- This tube builds a 25 kV cable up to the bore of a connector housing and insulates 16.2 kV to earth, with 140 kV impulses.
- Datum: its front face, flush with the cut end of the cable insulation, which is 27.7 to 33.3 mm across. A metal ring 49 mm across bears on this face.
- Behind it is a conductive rubber cone, 52.5 mm outside and 26.5 mm in the bore, to which it must join flush and without voids. The cone's front face is at 98 mm. From a diameter of 42.5 mm there, where its edge is rounded to a 5 mm radius, its flare closes to the bore near 124.5 mm on a 30 mm radius.
- The housing grips it with a 50 mm bore. A live lining covers the first 19.5 mm.
- The housing's 57.5 mm front bore must also slide over it.
- It is pushed on greased. 5,000 a year.

One tube has to grip a 5.6 mm spread of cable sizes, so it is soft insulating EPDM. The 26.5 mm bore carries on from the cone and is stretched by 1.2 mm on the smallest cable and 6.8 mm on the largest.

The 52.5 mm outside, also flush with the cone, swells to between 53.1 and 56.2 mm. That is always more than the 50 mm bore that seals on it, and less than the 57.5 mm bore that has to pass.

The rubber is injected against the already cured cone, so it fills the flare and bonds without a gap.

At the front the bore opens to 33 mm over 8 mm. The live lining reaches 19.5 mm, so this pocket sees no field. Along the cable, the gripped surface runs about 116 mm from the pocket to the cone's throat, and the 105 mm of it beyond the lining separate live from earth. The outside has less: 78.5 mm under the housing's bore, from the lining's end to the cone's front face. That is the shortest path along a surface that must hold 140 kV, at 1.8 kV/mm on average. The mould parts at the front face, also under the lining.

CAD program (build123d, mm):

```python
"""Adapter insulation. Insulating tube that builds the cable up to the housing's bore."""

from build123d import *

RUN_OUT_R = 30  # the cone's earthed flare runs out into the bore on this tangent radius
ADAPTER_D = 52.5
GREY_L = 98
NOSE_BORE = 33
ADAPTER_BORE = 26.5
NOSE_L, FLARE_X, FLARE_D, SCREEN_X = 8, 119, 42.5, 134
FLARE_FACE = [(GREY_L, ADAPTER_D), (GREY_L, FLARE_D, 5), (FLARE_X, ADAPTER_BORE, RUN_OUT_R)]


def half_section(*corners):
    """Sketch to revolve about X. A corner is (x, diameter), or (x, diameter, radius) if it is rounded."""
    with BuildSketch() as sketch:
        Polygon(*[(x, d / 2) for x, d, *_ in corners], align=None)
        for x, d, *radius in corners:
            if radius:
                fillet(sketch.vertices().sort_by_distance((x, d / 2))[0], radius[0])
    return sketch.sketch


with BuildPart() as adapter:
    with BuildSketch():
        add(half_section((0, 0), (0, ADAPTER_D, 1.5), *FLARE_FACE, (SCREEN_X, ADAPTER_BORE), (SCREEN_X, 0)))
        add(half_section((0, 0), (0, NOSE_BORE), (NOSE_L, ADAPTER_BORE), (SCREEN_X, ADAPTER_BORE), (SCREEN_X, 0)), mode=Mode.SUBTRACT)
    revolve(axis=Axis.X)

result = adapter.part
```
